- Holds the battery stick under a small quadcopter; pupils slide it in and out from the tail.
- Datum: the frame's flat underside at the craft's centre, which is also the battery's roof. Nose toward -y; the floor is 11.4 mm below.
- Battery: 12.5 g, 16 mm wide, 6.2 to 6.6 mm thick, 62 mm long. Its last 7 mm must stand behind a bridge that ends at y 39.5.
- It lies on a foam pad, 13 x 17 x 2 mm, and stops against another, 15 x 5.6 x 2 mm. The lower pad should be squeezed 0.4 to 0.8 mm and pushes with up to about 10 N.
- Three M2 x 14 screws with 1.55 mm heads rise at (±18, 0) and (0, -18) into threads that start 2.2 mm above the datum.
- Motor plugs hang 3.2 mm below the datum, at (±11.2, ±3.4).
- Hard landings; 3,000 a year.

The tray must take landings and the steady push of the foam, so I mould it in PA6, parted at its underside.

The floor is 1.4 mm thick with its top 6.9 mm below the roof. The pad sits in a pocket 0.9 mm deep, so a 6.5 mm battery squeezes it 0.7 mm. The floor steps down 0.6 mm there and keeps 1.1 mm of thickness. Rails 16.4 mm apart guide the battery and flare at the tail. Each is joined to its screw post, so the pad's push doesn't bend the floor.

The front wall, 6.2 mm high and braced to the rails, puts the battery's nose at y -13.9. Its head then begins at 41.1, clear of the bridge. Three 4 mm posts reach up to the frame. The screw heads stay 1.5 mm off the floor. The motor plugs hang outside the rails.

The model, in build123d:

```python
"""Battery tray. z = 0 is the flat underside of its floor, 8.3 mm below the datum (the frame's underside); x and y are the craft's."""

import math
from build123d import *

DRAFT = 1
FINE_DRAFT = 0.6
POST_R = 18  # stack posts: the standard whoop square, turned 45 degrees
M2_CLEAR = 2.2
RING_BOTTOM = 11.4
PLATE_SIDE = 27
LOBE_R = 2.7
LOBE_FILLET = 2.5
TRAY_Z, TRAY_T, TRAY_TAIL, TRAY_POST_D = 3.1, 1.4, 16, 4
RAIL_T, RAIL_H, RAIL_PLAY, RAIL_LEAD_IN, TRAY_RIM = 1, 2.8, 0.2, (0.4, 1.5), 0.4
WALL_T, WALL_H, GUSSET_L = 1.4, 6.2, 1.3  # flat front stop across the whole cell, braced to the rails
VENT_D, VENT_PITCH, VENT_Y = 1.6, 2.8, -9.5
PAD_W = 13
PAD_L = 17
PAD_CORNER = 5
PAD_Y = 3
PAD_POCKET, PAD_PLAY, BELLY_H = 0.9, 0.2, 0.6  # the floor steps down under the pad's pocket
CELL_W = 16
BAY_W = CELL_W + 2 * RAIL_PLAY
BAY_FRONT = TRAY_POST_D / 2 - POST_R + 0.1


def polar(radius, angle):
    return radius * math.cos(math.radians(angle)), radius * math.sin(math.radians(angle))


def tray_posts():
    """Left, front and right; the tail stays open for the battery."""
    return [polar(POST_R, angle) for angle in (180, 270, 0)]


def wall_gussets():
    """The rails rise to the front wall."""
    with BuildPart() as gussets:
        with BuildSketch(Plane.YZ):
            with Locations((BAY_FRONT, TRAY_T)):
                Polygon((-WALL_T / 2, RAIL_H), (GUSSET_L, RAIL_H), (0, WALL_H - 1), (-WALL_T / 2, WALL_H - 1), align=None)
        extrude(amount=BAY_W, both=True)
        with BuildSketch(Plane.XY.offset(TRAY_T)):
            with GridLocations(BAY_W + RAIL_T, 0, 2, 1):
                Rectangle(RAIL_T, 2 * POST_R)
        extrude(amount=WALL_H, taper=DRAFT, mode=Mode.INTERSECT)
    return gussets.part


front, outside = BAY_FRONT - WALL_T, BAY_W / 2 + RAIL_T
with BuildPart() as tray:
    with BuildSketch() as plan:
        Rectangle(PLATE_SIDE, PLATE_SIDE, rotation=45)
        with Locations((0, TRAY_TAIL)):
            Rectangle(PLATE_SIDE, PLATE_SIDE, align=(Align.CENTER, Align.MIN), mode=Mode.SUBTRACT)
        with Locations(*tray_posts()):
            Circle(LOBE_R)
        with Locations((0, front - TRAY_RIM)):  # floor of the bay
            Rectangle(2 * (outside + TRAY_RIM), TRAY_TAIL - front + TRAY_RIM, align=(Align.CENTER, Align.MIN))
        fillet(plan.vertices().filter_by(lambda corner: abs(corner.X) > PLATE_SIDE / 2), LOBE_FILLET)
        fillet(plan.vertices().filter_by(lambda corner: abs(corner.X) < PLATE_SIDE / 2), 2 * TRAY_RIM)
        with Locations((0, VENT_Y)):
            with GridLocations(VENT_PITCH, 0, 5, 1):
                Circle(VENT_D / 2, mode=Mode.SUBTRACT)
    extrude(amount=TRAY_T)
    chamfer(tray.faces().sort_by(Axis.Z)[-1].outer_wire().edges(), 0.3)  # lead-in for the battery
    with BuildSketch(Plane.XY.offset(TRAY_T)):
        with Locations(*tray_posts()):
            Circle(TRAY_POST_D / 2)
    extrude(amount=RING_BOTTOM - TRAY_Z - TRAY_T, taper=FINE_DRAFT)
    with BuildSketch(Plane.XY.offset(TRAY_T)):
        with Locations((0, BAY_FRONT)):
            RectangleRounded(2 * outside, WALL_T, 0.4, align=(Align.CENTER, Align.MAX))
    extrude(amount=WALL_H, taper=FINE_DRAFT)
    end = TRAY_TAIL - 1
    with BuildSketch(Plane.XY.offset(TRAY_T)):  # rails, each braced to its post, so that the pad doesn't bend the floor
        Polygon((BAY_W / 2, front + WALL_T / 2), (outside, front + WALL_T / 2), (outside, -RAIL_T / 2), (POST_R - M2_CLEAR / 2, -RAIL_T / 2), (POST_R - M2_CLEAR / 2, RAIL_T / 2), (outside, RAIL_T / 2),
                (outside, end), (BAY_W / 2 + RAIL_LEAD_IN[0], end), (BAY_W / 2, end - RAIL_LEAD_IN[1]), align=None)
        mirror(about=Plane.YZ)
    extrude(amount=RAIL_H, taper=DRAFT)
    add(wall_gussets())
    with BuildSketch():
        with Locations((0, PAD_Y)):
            RectangleRounded(PAD_W + 2 * TRAY_T, PAD_L + 2 * TRAY_T, PAD_CORNER + TRAY_T)
    extrude(amount=-BELLY_H, taper=30)
    with BuildSketch(Plane.XY.offset(TRAY_T)):
        with Locations((0, PAD_Y)):
            RectangleRounded(PAD_W + 2 * PAD_PLAY, PAD_L + 2 * PAD_PLAY, PAD_CORNER + PAD_PLAY)
    extrude(amount=-PAD_POCKET, mode=Mode.SUBTRACT)
    with Locations(*tray_posts()):
        Hole(M2_CLEAR / 2)

result = tray.part
```
